- Closes the rear part of a cabinet's top and carries the hinge of its hood.
- Datum: x from the middle, y back from the front, z up from the bench.
- End plates at x = ±580 have M4 threads at y = 160, 330 and 390, z = 464.
- The hinge leaf lies against a face at y = 148. Its M3 threads are at z = 458, x = 0, ±200, ±400, ±510 and ±545, and may stray 0.8 mm along x.
- The hood weighs about 50 N. Two struts near its ends pull the hinge forward with about 200 N in all.
- Strut rods and cranks swing through the plane y = 148 beyond x = ±558; keep that free up to z = 460.
- A removable rear cover lies on the face y = 417, with 4.5 mm holes at x = -540, -220, 100 and 540, z = 463.
- Back wall's top: z = 475.5. Yearly need: 200.

The hinge pulls on the front edge, so that edge has to be a deep fold. I take 1.5 mm DC01, laser cut, bent and powder coated, with its top at z = 477 and its underside on the back wall.

The front flange is 28 mm deep and takes the hinge. Only the middle hole is round, at 3.4 mm, and it sets the hinge's place. The other eight are 3.4 x 5 mm slots, which let an M3 screw sit 1 mm either way. At each end the flange is cut away from x = 555 outward, up to z = 465, for the struts.

The rear flange is 24 mm deep. Sheet of 1.5 mm holds only two turns of an M4 thread, so it has four 5.4 mm holes for clinch nuts. End flanges of 20 mm take the six screws into the plates.

CAD program (FreeCAD, mm):

```python
"""Top cover."""

import FreeCAD as App
import Part
from FreeCAD import Vector

WIDTH = 1180
END_T = 10
INNER = WIDTH / 2 - END_T
SHEET = 1.5
FLANGE = 20
RUN = INNER - 2 * SHEET
TOP_Z = 477
REAR = 417
HOOD_BACK = 140
KNUCKLE = 8
HINGE_L = 1110
HINGE_HOLES = (-545, -510, *range(-400, 401, 200), 510, 545)
LEAF_Z = 458
CLEAR = {3: 3.4, 4: 4.5, 5: 5.5}
M3_SLOT = 5  # takes up the scatter of the holes in the long hinge
X, Y = Vector(1, 0, 0), Vector(0, 1, 0)
SIDES = (-1, 1)

# Each hole has a place and the way it is drilled.
TOP_FIX = [(Vector(s * INNER, y, 464), X * -s) for s in SIDES for y in (160, 330, 390)]
REAR_FIX = [(Vector(x, REAR, TOP_Z - 14), Y * -1) for x in (-540, -220, 100, 540)]


def folded(points, t, run):
    """Sheet of thickness t inside a square U through four points, with inside radii of t, extruded by run."""
    a, b, c, d = points
    across = (c - b).normalize()
    down = (a - b).normalize()
    p = b + (across + down) * (2 * t)  # centres of the bends
    q = c + (down - across) * (2 * t)
    to_b = (across + down).normalize() * -1
    to_c = (across - down).normalize()
    outer, inner = [
        [
            Part.makeLine(a + across * depth, p - across * r),
            Part.Arc(p - across * r, p + to_b * r, p - down * r).toShape(),
            Part.makeLine(p - down * r, q - down * r),
            Part.Arc(q - down * r, q + to_c * r, q + across * r).toShape(),
            Part.makeLine(q + across * r, d - across * depth),
        ]
        for depth, r in ((0, 2 * t), (t, t))
    ]
    end_d = Part.makeLine(d, d - across * t)
    end_a = Part.makeLine(a + across * t, a)
    outline = Part.Wire(outer + [end_d] + inner[::-1] + [end_a])
    return Part.Face(outline).extrude(run)


def level_web(z, y0, y1):
    """A level web, outer face at z, whose end flanges turn down."""
    points = [
        Vector(-INNER, y0, z - FLANGE),
        Vector(-INNER, y0, z),
        Vector(INNER, y0, z),
        Vector(INNER, y0, z - FLANGE),
    ]
    return folded(points, SHEET, Y * (y1 - y0))


def block(x0, x1, y0, y1, z0, z1):
    return Part.makeBox(x1 - x0, y1 - y0, z1 - z0, Vector(x0, y0, z0))


def drill(places, d, depth=4):
    return [Part.makeCylinder(d / 2, depth, place, way) for place, way in places]


def hinge_slots(y):
    """The hinge is set by its middle hole; slots take up the scatter of the others."""
    r = CLEAR[3] / 2
    h = M3_SLOT / 2 - r
    slots = [Part.makeCylinder(r, SHEET, Vector(0, y, LEAF_Z), Y)]
    for x in HINGE_HOLES:
        if x:
            a = Vector(x - h, y, LEAF_Z - r)
            b = Vector(x + h, y, LEAF_Z - r)
            c = Vector(x + h, y, LEAF_Z + r)
            d = Vector(x - h, y, LEAF_Z + r)
            outline = Part.Wire([
                Part.makeLine(a, b),
                Part.Arc(b, Vector(x + h + r, y, LEAF_Z), c).toShape(),
                Part.makeLine(c, d),
                Part.Arc(d, Vector(x - h - r, y, LEAF_Z), a).toShape(),
            ])
            slots.append(Part.Face(outline).extrude(Y * SHEET))
    return slots


front = HOOD_BACK + KNUCKLE
cover = folded(
    [
        Vector(-RUN, REAR, TOP_Z - 24),
        Vector(-RUN, REAR, TOP_Z),
        Vector(-RUN, front, TOP_Z),
        Vector(-RUN, front, LEAF_Z - 9),
    ],
    SHEET,
    X * (2 * RUN),
)
cover = cover.fuse(level_web(TOP_Z, front + 5, REAR - 5)).removeSplitter()
for s in SIDES:  # way for the struts
    x0, x1 = sorted((s * HINGE_L / 2, s * RUN))
    cover = cover.cut(block(x0, x1, front, front + SHEET, LEAF_Z - 9, TOP_Z - 12))
cover = cover.cut(drill(TOP_FIX, CLEAR[4]))
cover = cover.cut(hinge_slots(front))
cover = cover.cut(drill(REAR_FIX, 5.4))

result = cover.removeSplitter()
Part.show(result)
```
